A flap closes the 60 °C wax oven of a tissue processor and swings 90° forward, so that full baths of about 4.5 kg (estimated) can be drawn out over it; a gloved hand may need at most 60 N. With y back and z up from the floor under the middle of the front, it hangs between cheeks at x ±282 on two dampers, 16 mm across, 30 mm long and 1 N m each, with their axis at (32.25, 645.75). The oven's floor is at z 657 with its front lip at y 44, the cover above starts at z 814, the outer face continues a curve through (-3, 634) and (23, 811), and a 552 × 148 × 1.2 mm steel liner, from z 659 to 807 and held by four 3.5 mm tapping screws at x ±266, z 672 and 796, closes the back at y 43.5, where a 25 N magnet holds it at x 0, z 797; 400 a year, in cheap tools.

I cast the flap in polyurethane and paint it, because light tools suit a 560 mm wide part at 400 a year. It is a 6 mm shell, open at the back and closed by the liner, which lies flush in a recess. Alone, the four screws near its ends don't hold the liner's middle: the magnet's 25 N bows it by up to 25 × 532³ / (48 × 210,000 × 22) = 17 mm, or 4 mm if the screws clamp its ends fully, before it lets go. So a pad of elastic adhesive, 150 × 25 mm and 2.3 mm thick, bonds the liner to the back wall of the grip. I choose a two-part adhesive, as moisture from the air is slow to reach the middle of so wide a pad. The pad's middle is at z 772, 25 mm below the magnet, so its upper edge bears 25 / 3,750 + 25 × 25 / 15,625 = 0.05 N/mm², where such adhesives hold about 1 N/mm² or more. It is laid on just before the liner is screwed down, and must be cut to take the liner off again.

The pivot sets the lower edge. The back face is 11.25 mm from the axis, so the open flap lies level with the oven's floor at z 657. The bottom face is 11.75 mm from it and comes to rest on the oven's lip. A square heel would reach 16.3 mm and strike the lip on the way, so it is rounded to 11.25 mm. The bottom bar is solid round the damper bores.

The grip is a recess 206 mm wide and 37 mm high. It has no roof, so fingers hook 13 mm up behind the skin. This hollow is formed from the open back, without a slide. Opening takes about 25 + 2,000 / 150 = 38 N.

CAD program (build123d, mm):

```python
"""Flap."""

from build123d import *

PANEL_T = 1.21
OUTER = 300
COVER = 280
FLAP_ARC = [(-3, 634), (6, 725), (23, 811)]
SHELL = 6
OVEN_Z = 657
OVEN_LIP = 44
FLAP_BACK = 43.5
DAMPER = (16, 30)
FLAP_HEEL = (OVEN_Z - FLAP_ARC[0][1] + FLAP_BACK - OVEN_LIP) / 2  # open, the flap stops on the oven's lip and lies flush with its floor
FLAP_PIVOT = FLAP_BACK - FLAP_HEEL, OVEN_Z - FLAP_HEEL
LINER_SCREWS = [(x, z) for x in (-266, 266) for z in (672, 796)]
GLUE_GAP = 0.1
X = Vector(1, 0, 0)
Y = Vector(0, 1, 0)
CUT, SIDES = Mode.SUBTRACT, (-1, 1)


def on_x(x, points):
    return [(x, y, z) for y, z in points]


def on_y(y, points):
    return [(x, y, z) for x, z in points]


def block(xs, ys, zs, mode=Mode.ADD):
    with Locations((sum(xs) / 2, sum(ys) / 2, sum(zs) / 2)):
        Box(*(abs(b - a) for a, b in (xs, ys, zs)), mode=mode)


def pegs(points, way, d, length, mode=Mode.ADD):
    with Locations(*[Plane(p, z_dir=way).location for p in points]):
        Cylinder(d / 2, length, align=(Align.CENTER, Align.CENTER, Align.MIN), mode=mode)


def holes(points, way, d, depth):
    pegs(points, way, d, depth, CUT)


def facing(y):
    """Coordinates x and z; extrudes toward the front."""
    return Plane.XZ.offset(-y)


def flap_form(inset):
    with BuildSketch(Plane.YZ) as section:
        with BuildLine():
            front = ThreePointArc(*[(y + inset, z) for y, z in FLAP_ARC])
            Polyline(front @ 1, (FLAP_BACK, FLAP_ARC[2][1]), (FLAP_BACK, FLAP_ARC[0][1]), front @ 0)
        make_face()
    extrude(section.sketch, COVER - inset, both=True)


def flap_grip(wall):
    with BuildPart() as grip:
        with BuildSketch(facing(36 + wall)) as mouth:
            Polygon((-103 - wall, 792 + wall), (-86 - wall, 755 - wall), (86 + wall, 755 - wall), (103 + wall, 792 + wall), align=None)
            fillet(mouth.vertices().group_by(Axis.Y)[0], 26)
            fillet(mouth.vertices().group_by(Axis.Y)[-1], 3)
        extrude(amount=50)
        fillet(grip.faces().sort_by(Axis.Y)[-1].edges(), 2.5)
    return grip.part


seat = FLAP_BACK - PANEL_T
with BuildPart() as pocket:  # it has no roof: the fingers hook up behind the skin
    add(flap_grip(4))
    block((-92, 92), (-20, 60), (789, 805), CUT)
with BuildPart() as room:
    flap_form(SHELL)
    block((-OUTER, OUTER), (-20, 60), (662, 805), Mode.INTERSECT)
    add(pocket.part, mode=CUT)
    holes(on_y(FLAP_BACK, LINER_SCREWS), -Y, 20, 50)
with BuildPart() as flap:
    flap_form(0)
    fillet(flap.edges().filter_by(Axis.X).group_by(Axis.Z)[0].sort_by(Axis.Y)[-1], FLAP_HEEL)
    fillet(flap.edges().filter_by(Axis.X).sort_by(Axis.Y)[:2], 2)
    add(room.part, mode=CUT)
    add(flap_grip(0), mode=CUT)
    block((3 - COVER, COVER - 3), (seat, 50), (658, 808), CUT)  # the liner lies flush, and is also glued to the back wall of the grip
    holes(on_y(seat, LINER_SCREWS), -Y, 2.8, 11)
    for s in SIDES:
        holes(on_x(s * COVER, [FLAP_PIVOT]), -s * X, DAMPER[0] + GLUE_GAP, DAMPER[1])

result = flap.part
```
